Behind the tilting screen of a serving robot, the neck's mechanism needs a rear cover, 1,000 a year. Datum: where the tilt axis (x) and the turning axis (z) cross; y is rearward. It meets a front cover at y 0 and continues a column 184 mm wide, whose top is at z −105 and whose back is at y 15, with corners rounded by 3 mm. A tray's edge stands 3 mm behind that back, up to z −105. Inside, a cradle tilts within 26 mm of the axis. A 28 mm spindle rises from it and is tilted by hand, up to 15° back and 8° forward. A stop pin on the spindle's rear reaches 30.4 mm from the axis, and a flat rubber collar of 54 mm round it stands 1 mm above the cover's top. Under the cradle hang a clutch at x 0, which reaches 49 mm from the axis, and a pulley at x 57, which reaches 40.4 mm. Pivot bosses of 23 mm come out at both sides on the tilt axis, and side caps are screwed on through the seam at z −66. Steel tabs with M4 threads stand at x ±33, z −87, their faces at y 12.5. Two 3.5 mm tapping screws at x ±55, z −49 hold the front cover, whose bosses end at y −16. Guests' hands reach it.

The lower part has to stay flush with the column because of the tray, while the cradle needs more depth higher up. So the back runs up at y 15 to z −78, steps out to y 35, and closes over the top in a 35 mm arc about the tilt axis. That leaves over 6 mm between the inside and the cradle, and 2.1 mm to the stop pin.

It is injection moulded in ABS with 2.5 mm walls and drawn rearward; the sides taper by 0.7 mm for that. The inside of the back then lies at y 12.5, flat on the steel tabs, where two M4 screws hold it. The two upright edges between the lower back and the sides are rounded by 3 mm, up to where the side caps cover them; square ones would stand 1 mm proud of the column's rounded corners, where hands reach them.

A slot in the top reaches 24 mm back, enough for the spindle at full tilt. It widens toward the seam at 3.5°, so the mould's halves shut on a slope and don't scrape. With the flat collar the slot can trap a finger: it is open by 10 mm behind the upright spindle, the collar's rim leaves 10 mm to reach in from behind, and tilting the head back closes the gap to 2.6 mm. So the collar's designer is asked for a rubber saddle in its place, 54 mm wide and 3 mm thick, curved to lie on the cover's 35 mm arc. The spindle turns in a loose hole of 29 mm and takes the saddle along when it tilts. The saddle has to reach 35 mm back from the spindle's axis, measured along the arc: at 8° forward the slot ends 31.3 mm back, so it stays covered at every tilt. Its ends bend up to let the covers slide under. How far it reaches ahead is to be settled with the front cover's designer. Until the saddle is fitted, the trap remains. The openings for bosses and side screws are half circles at the seam.

Two deep wells reach forward to y −16 and meet the front cover's bosses, so short tapping screws join the halves from behind. The pulley clears the well under it by 2.6 mm.

CAD program (FreeCAD, mm):

```python
"""Neck rear."""

import FreeCAD as App
import Part
from FreeCAD import Vector
from math import cos, radians, tan

HEAVY = 3.04
SLAB = 12.7
COVER_WALL = 2.5
CLEAR = {3: 3.4, 4: 4.5, 5: 5.5, 6: 6.6, 8: 9}  # clearance holes, ISO 273 medium
INSIDE_R = COVER_WALL / 2  # where two walls of a moulding meet
SHUT_OFF = 3.5  # the least angle at which a mould's halves meet
FLOOR_Z = 40
POST_L = 165
RISER_L = 40
TOP_Z = FLOOR_Z + POST_L + HEAVY
DECK_PLATE_Z = TOP_Z + RISER_L
FOOT_Z = DECK_PLATE_Z + SLAB
FRONT_COLUMN_W, FRONT_COLUMN_D, FRONT_COLUMN_Y, FRONT_COLUMN_L, FRONT_CHAMFER = 184, 50, -233, 701, 7
TRAY_Y0 = FRONT_COLUMN_Y + FRONT_COLUMN_D / 2
NECK_Y, NECK_Z, NECK_R = -223, 1067, 35
NECK_FOOT = FOOT_Z + FRONT_COLUMN_L - NECK_Z
CHEEK_SCREW_Z = -66
BOSS_D = 23
NECK_SCREWS, NECK_JOINT = [(-55, -49), (55, -49)], 16  # the bosses meet so far ahead of the seam
COVER_SCREWS = [(-33, -87), (33, -87)]
SPINDLE_NECK_D = 28
COLUMN_R, CAPS_Z = 3, -70  # the column's rear corners; their rounding runs on round the bend and ends at this height, behind the side caps
SIDES = (-1, 1)
BEHIND = Vector(0, 1, 0)


def symmetric(half):
    return half + [(-x, y, r) for x, y, r in reversed(half)]


def turns(corners):
    """Each corner with the ways in and out of it."""
    spots = [Vector(x, y, 0) for x, y, _ in corners]
    return [(p, (p - spots[k - 1]).normalize(), (spots[(k + 1) % len(spots)] - p).normalize(), corners[k][2]) for k, p in enumerate(spots)]


def inset(corners, by):
    moved = []
    for p, a, b, r in turns(corners):
        q = p + Vector(-a.y - b.y, a.x + b.x, 0) * (by / (1 + a.dot(b)))
        moved.append((q.x, q.y, r and max(r - (by if a.cross(b).z > 0 else -by), 0.5)))
    return moved


def outline(corners, by=0):
    """The face inside the corners, drawn in by so much."""
    arcs = []
    for p, a, b, r in turns(inset(corners, by)):
        half = a.getAngle(b) / 2
        start, end = p - a * (r * tan(half)), p + b * (r * tan(half))
        if r and arcs and (start - arcs[-1][2]).Length < 1e-6:  # two quarter rounds make one half round
            arcs[-1] = (arcs[-1][0], start, end)
        else:
            arcs.append((start, p + (b - a).normalize() * (r * (1 / cos(half) - 1)), end))
    edges = []
    for k, (start, middle, end) in enumerate(arcs):
        edges.append(Part.LineSegment(arcs[k - 1][2], start).toShape())
        if (end - start).Length > 1e-6:
            edges.append(Part.Arc(start, middle, end).toShape())
    return Part.Face(Part.Wire(edges))


def pins(spots, start, end):
    """A pin pointing to the rear at each spot (x, z), from (diameter, y) to a greater y."""
    (d0, y0), (d1, y1) = start, end
    if d0 == d1:
        return [Part.makeCylinder(d0 / 2, y1 - y0, Vector(x, y0, z), BEHIND) for x, z in spots]
    return [Part.makeCone(d0 / 2, d1 / 2, y1 - y0, Vector(x, y0, z), BEHIND) for x, z in spots]


def neck_body(by):
    """The neck's outer shape, drawn in by so much; the column's section runs on up into it."""
    x, r, back, foot = FRONT_COLUMN_W / 2, NECK_R, TRAY_Y0 - NECK_Y, NECK_FOOT + 0.2 - 4 * by
    side_view = [(-r, foot, 0), (back, foot, 0), (back, -78, 6), (r, -62, 8), (r, r, r), (-r, r, r)]
    plan = symmetric([(x - FRONT_CHAMFER - 1.6, -r - 1, 0), (x - 0.6, FRONT_CHAMFER - r, 0), (x, 0, 0), (x - 0.7, r + 1, 0)])
    side_face = outline(side_view, by)
    side_face.Placement = App.Placement(Vector(-x - 1, 0, 0), App.Rotation(Vector(1, 1, 1), 120))  # x along y, y along z
    plan_face = outline(plan, by)
    plan_face.translate(Vector(0, 0, -150))
    return side_face.extrude(Vector(2 * (x + 1), 0, 0)).common(plan_face.extrude(Vector(0, 0, 300)))


def neck_room():
    room = neck_body(COVER_WALL)
    # the creases down both sides, but not the edges round the open foot nor the slight bends amid the sides
    creases = [
        e for e in room.Edges
        if abs(e.CenterOfMass.x) > 1 and abs(e.CenterOfMass.y) > 0.1 and e.CenterOfMass.z > NECK_FOOT
    ]
    return room.makeFillet(INSIDE_R, creases)


def neck_openings():
    """Ways for the spindle, the pivot bosses and the cheeks' screws, half in each cover. The spindle's widens toward the seam, where the moulds' halves meet in it."""
    x, lean = SPINDLE_NECK_D / 2 + 2, tan(radians(SHUT_OFF))
    spindle = outline(symmetric([(x - 20 * lean, -20, 14), (x, 0, 0), (x - 24 * lean, 24, 14)]))
    spindle.translate(Vector(0, 0, 20))
    ways = [spindle.extrude(Vector(0, 0, 70))]
    for s in SIDES:
        ways.append(Part.makeCylinder((BOSS_D + 3) / 2, 70, Vector(s * 80, 0, 0), Vector(s, 0, 0)))
        ways.append(Part.makeCylinder(11.4 / 2, 70, Vector(s * 80, 0, CHEEK_SCREW_Z), Vector(s, 0, 0)))
    return ways


body = neck_body(0)

# below the side caps the rear edges are rounded like the column's
foot = body.common(Part.makeBox(200, 100, 80, Vector(-100, -50, CAPS_Z - 80)))
rear_edges = [
    e for e in foot.Edges
    if e.BoundBox.XLength < 0.01 and e.BoundBox.YLength < 0.01
    and abs(e.CenterOfMass.y - (TRAY_Y0 - NECK_Y)) < 0.01
]
foot = foot.makeFillet(COLUMN_R, rear_edges)

cover = body.common(Part.makeBox(200, 100, 150, Vector(-100, -50, CAPS_Z)))
cover = cover.fuse(foot).removeSplitter()
cover = cover.cut(neck_room())
cover = cover.common(Part.makeBox(200, 50, 250, Vector(-100, 0, -150)))
cover = cover.cut(neck_openings())

cover = cover.fuse(pins(NECK_SCREWS, (11.7, -NECK_JOINT), (12.9, NECK_R - 1)))
boss_roots = [
    e for e in cover.Edges
    if any((e.CenterOfMass - Vector(x, NECK_R - COVER_WALL, z)).Length < 0.01 for x, z in NECK_SCREWS)
]
cover = cover.makeFillet(INSIDE_R, boss_roots)

cover = cover.cut(pins(NECK_SCREWS, (7.8, COVER_WALL - NECK_JOINT), (9, NECK_R + 1)))
cover = cover.cut(pins(NECK_SCREWS, (3.8, -NECK_JOINT), (3.8, 0)))
cover = cover.cut(pins(COVER_SCREWS, (CLEAR[4], 0), (CLEAR[4], NECK_R)))

result = cover
Part.show(result)
```
